Design the tread of a drive wheel for an indoor warehouse robot, which drives at 2 m/s and turns on the spot on smooth concrete. It sits on an aluminium hub with a knurled and primed rim, 148 mm in diameter and 40 mm wide, and brings the wheel to 160 mm. Each wheel carries about 300 N and passes on up to 18 Nm. The tread mustn't creep round the hub or mark the floor. 800 are needed a year.

Hub and wheel diameter leave 6 mm for the tread. TPU wears well on concrete and can be moulded straight onto the finished hub, so there is no separate ring to stretch on or glue.

The bond has strength to spare. 18 Nm at a radius of 74 mm is 243 N. This enters where the tread meets the floor, so only the bond near there carries it, not the whole rim. Over a patch of just 10 x 20 mm it is 1.2 MPa, and TPU on a primed rim holds several. The knurl adds grip.

The mould parts at the middle of the tread, so each half needs draft. The tread falls from 160 mm at its middle to about 159 at the edges, 1.4 degrees. This also gives a slight crown, which keeps the contact near the wheel's middle, and that helps when turning on the spot. The edges have a 3 mm radius, so that they don't tear when the wheel scrubs sideways. Grip and marking remain to be tested on a real floor.

CAD program (build123d, mm):

```python
"""Tyre."""

from build123d import *

MOULD_DRAFT = 0.012  # 0.7 degrees
WHEEL_D = 160
WHEEL_W = 40
HUB_D = 148
ADD = Mode.ADD


def outline(corners, plane=Plane.XY):
    """A sketch from corners (u, v) or (u, v, radius)."""
    with BuildSketch(mode=Mode.PRIVATE) as sketch:
        Polygon(*[c[:2] for c in corners], align=None)
        for u, v, radius in (c for c in corners if len(c) > 2 and c[2]):
            fillet(sketch.vertices().sort_by_distance((u, v, 0))[0], radius)
    return plane * sketch.sketch


def turned(profile, mode=ADD):
    """Revolves (diameter, z) corners about z."""
    revolve(outline([(c[0] / 2, *c[1:]) for c in profile], Plane.XZ), Axis.Z, mode=mode)


with BuildPart() as part:
    shoulder = WHEEL_D - WHEEL_W * 2 * MOULD_DRAFT  # a slight crown
    turned([(HUB_D, 0), (shoulder, 0, 3), (WHEEL_D, WHEEL_W / 2), (shoulder, WHEEL_W, 3), (HUB_D, WHEEL_W)])

result = part.part
```
